This is the front right leg of a palm-sized insect figure of under 30 g. It should read as an insect's leg, with a raised knee and a long shin.

Coordinates in millimetres: x outward from the body's midline, y toward the tail from the eyes, z up from the floor. The leg is soldered into a 1.1 mm hole in a 1 mm board. The hole's centre on the underside is (10.5, 24.0, 17.6), and the board slopes 9 degrees down toward the tail. Its side edge is 2 mm outboard of the hole. Keep the top face clear there: the legs are a mirrored pair, and a component lies over the opposite hole.

The head is heavy, so the foot must touch down well forward, near (42, 5). A 1.4 mm solder drop is run onto its end as a pad. The foot may see 1.5 N upward when the figure is pressed, and the leg must spring back. 200 a year.

The foot is 37 mm from the root in plan, so 1.5 N makes about 56 N mm there. In 0.9 mm wire that is some 780 MPa. It calls for hard-drawn spring steel, since soft wire would stay bent. The wire is tinned, because both ends are soldered.

With the top face to be kept clear, the leg enters from below and ends flush with the top. It comes down out of the board and turns through about 118 degrees, passing more than 1 mm under the board's edge on its way up to the hip. From there it rises to a knee about 35 mm above the floor. The shin drops forward and outward to the ankle.

A last bend lays the foot level, with the wire's centre 0.7 mm up, so the 1.4 mm solder drop just touches the floor. All four bends have a 1.8 mm radius, so one bending pin does the whole leg.

The model, in FreeCAD:

```python
"""Front leg right."""

import FreeCAD as App
import Part
from FreeCAD import Vector
from math import asin, atan2, cos, hypot, tan

EYE_HEIGHT = 29
PITCH = 9  # nose up
BOARD_T = 1
BOARD_TOP = -6.5
BOARD_UNDER = BOARD_TOP - BOARD_T
LEAD_OUT = 0.6
WIRE_D, WIRE_BEND_R = 0.9, 1.8
LEG_X = 10.5
LEG_STRAIGHT = 0.2  # from the board to the first bend
LEGS = {
    "front": dict(y=25.5, hip=(20, 19, -4.5), knee=(25.5, 14, 11), ankle=(39.5, 8.5), toe=(42.5, 5)),
    "middle": dict(y=40.5, hip=(22, 41, -3.5), knee=(28.5, 38.5, 10), ankle=(43.5, 38), toe=(49.5, 38.5)),
    "rear": dict(y=48.5, hip=(21, 56.5, -3.5), knee=(24, 55, 12.5), ankle=(44, 56), toe=(49, 57)),
}
TOE_D = 1.4
BODY = App.Placement(Vector(0, 0, EYE_HEIGHT), App.Rotation(Vector(1, 0, 0), -PITCH))


def world(*point):
    """A point of the body's frame, in the product's."""
    return BODY.multVec(Vector(*point))


def leg_path(pair, side):
    """The corners of a leg in the product's frame. The front pair enters the board from below."""
    leg = LEGS[pair]
    if pair == "front":
        start, face, out, sole = BOARD_TOP, BOARD_UNDER, -1, TOE_D / 2
    else:
        start, face, out, sole = BOARD_UNDER - LEAD_OUT, BOARD_TOP, 1, WIRE_D / 2
    x, y, z = leg["hip"]
    run, rise = hypot(x - LEG_X, y - leg["y"]) - WIRE_BEND_R, out * (z - face) - LEG_STRAIGHT
    angle = atan2(run, rise) + asin(WIRE_BEND_R / hypot(run, rise))
    bend = face + out * (LEG_STRAIGHT + WIRE_BEND_R * tan(angle / 2))
    corners = [world(LEG_X, leg["y"], start), world(LEG_X, leg["y"], bend), world(*leg["hip"]), world(*leg["knee"]),
               Vector(*leg["ankle"], sole), Vector(*leg["toe"], sole)]
    return [Vector(side * c.x, c.y, c.z) for c in corners]


def leg_corners(pair, side):
    """The same, from the leg's own root."""
    path = leg_path(pair, side)
    return [c - path[0] for c in path]


corners = leg_corners("front", 1)
diameter = WIRE_D
radius = WIRE_BEND_R

edges = []
start = corners[0]
for before, corner, after in zip(corners, corners[1:], corners[2:]):
    come, go = (corner - before).normalize(), (after - corner).normalize()
    half = come.getAngle(go) / 2
    setback = radius * tan(half)
    bend_start = corner - come * setback
    bend_middle = corner + (go - come).normalize() * (radius / cos(half) - radius)
    edges.append(Part.LineSegment(start, bend_start).toShape())
    start = corner + go * setback
    edges.append(Part.Arc(bend_start, bend_middle, start).toShape())
edges.append(Part.LineSegment(start, corners[-1]).toShape())
path = Part.Wire(edges)

profile = Part.Wire(Part.makeCircle(diameter / 2, corners[0], corners[1] - corners[0]))

result = path.makePipeShell([profile], True, False)
Part.show(result)
```
